- First gear of a small servo: it sits on the motor's shaft and turns at up to 20,500 rpm, reversing constantly.
- Datum: the motor's front face, z along the shaft, mm.
- Shaft: plain steel, 1.5 diameter, ending at z = 4.2. The motor's nose reaches z = 0.6.
- Driven wheel: brass, 45 teeth, module 0.3, 20°, shift -0.4, at 8.1 centres, between z = 2.65 and 3.85. Ratio 5:1.
- Room: a round nylon pocket of 4.2 diameter, narrowing slightly upwards and closed at z = 4.45.
- Stall torque 11 mN m.
- Fitted by hand press; grease, no water.
- 50,000 a year.

A 5:1 ratio against 45 teeth makes this a nine-tooth pinion. At module 0.3 and with a shift of +0.4 it measures 3.54 mm over the tips, which fits the pocket. The shift also limits the undercut that nine teeth would otherwise suffer.

Stall puts 11 mN m / 1.35 mm = 8 N on a tooth, so brass is strong enough. It is cut as one plain toothed length with no hub.

The shaft has no flat, so the pinion must hold by its press. The bore is broached to 1.485 mm, 0.015 mm under the shaft. I make the pinion 2.4 mm long, twice the width of the wheel it drives, for grip: at a friction of 0.12, a contact pressure of only 20 MPa holds 0.12 x 20 x π x 1.5² x 2.4 / 2 = 20 mN m, nearly double the stall torque. Its end lies flush with the shaft's.

CAD program (CadQuery, mm):

```python
"""Motor pinion. Its z = 0 is the end toward the motor, which sits 1.8 mm above the motor's front face."""

import math
import cadquery as cq

STAGES = [(0.3, 9, 45), (0.3, 11, 49), (0.4, 10, 35), (0.5, 10, 33)]
TOOTH_FORMS = [(20, 0.4, 0.02), (20, 0.4, 0.02), (20, 0.4, 0.015), (25, 0.2, 0.01)]
MOTOR_PINION_L = 2.4
MOTOR_PINION_BORE = 1.485


def tip_d(module, teeth, shift):
    return module * (teeth + 2 + 2 * shift)


def pinion_teeth(stage):
    (module, teeth, _), (angle, shift, backlash) = STAGES[stage], TOOTH_FORMS[stage]
    return module, teeth, shift, angle, backlash


def gear_outline(z, module, teeth, shift, angle, backlash):
    """Involute spur teeth, the first of them on +x."""
    alpha = math.radians(angle)
    tip = tip_d(module, teeth, shift) / 2
    root, base = tip - 2.25 * module, module * teeth / 2 * math.cos(alpha)
    thickness = module * (math.pi / 2 + 2 * shift * math.tan(alpha)) - backlash
    foot = root + 0.25 * module  # the root is rounded below this
    start = max(foot, base)
    radii = [start + (tip - start) * (k / 4) ** 1.5 for k in range(5)]

    def point(radius, tooth, side):
        roll = math.acos(min(base / radius, 1))
        half = thickness / (module * teeth) + math.tan(alpha) - alpha - math.tan(roll) + roll
        turn = 2 * math.pi * tooth / teeth + side * half
        return radius * math.cos(turn), radius * math.sin(turn)

    outline = cq.Workplane("XY", origin=(0, 0, z)).moveTo(*point(foot, 0, -1))
    for tooth in range(teeth):
        if foot < base:
            outline = outline.lineTo(*point(base, tooth, -1))
        outline = (
            outline.spline([point(r, tooth, -1) for r in radii[1:]], includeCurrent=True)
            .threePointArc(point(tip, tooth, 0), point(tip, tooth, 1))
            .spline([point(r, tooth, 1) for r in radii[-2::-1]], includeCurrent=True)
        )
        if foot < base:
            outline = outline.lineTo(*point(foot, tooth, 1))
        outline = outline.threePointArc(point(root, tooth + 0.5, 0), point(foot, tooth + 1, -1))
    return outline.close()


result = (
    gear_outline(0, *pinion_teeth(0))
    .extrude(MOTOR_PINION_L)
    .faces(">Z")
    .workplane(origin=(0, 0, 0))
    .hole(MOTOR_PINION_BORE)
)
```
